A 35 mm hinge pin passes through a fork on a robot's column, with a head at the back. A flat on that head lies against a stop welded to the fork, so the pin can't turn. Its plain front end stands 0.5 mm proud of the fork's flat face and has an M8 thread in the middle, 10 mm deep. Something has to keep the pin from creeping out backwards, yet come off with one hand tool when the boom is removed. On a side slope the arm pushes along the pin with about 250 N at most. Dust and rain reach the place. One is used in each of 120 robots a year.

The pin only has to be kept from sliding, so a disc larger than the pin, screwed to its end, is enough. At 47 mm across it overlaps the fork's face by 6 mm all round the 35 mm bore.

The screw draws the disc against the pin, not the fork. The 0.5 mm by which the pin stands proud remains as play, and the fork is never squeezed.

A 9 mm hole takes one M8 button screw. Thickness is 4 mm: 250 N at the rim hardly loads it, and a 12 mm screw still finds 8 mm of thread. A flat disc with one hole comes straight off the laser in S235. Tumbling takes the sharp edge away where hands reach, and powder coat keeps off rust.

The model, in CadQuery:

```python
"""Boom pin cap."""

import cadquery as cq

BOOM_PIN = 35
PIN_HEAD = 12
PIN_CAP_T = 4
CLEAR = {3: 3.4, 4: 4.5, 5: 5.5, 6: 6.6, 8: 9, 10: 11, 12: 13.5}

d = BOOM_PIN + PIN_HEAD
hole = CLEAR[8]
t = PIN_CAP_T

result = cq.Workplane("XY").circle(d / 2).circle(hole / 2).extrude(t)
```
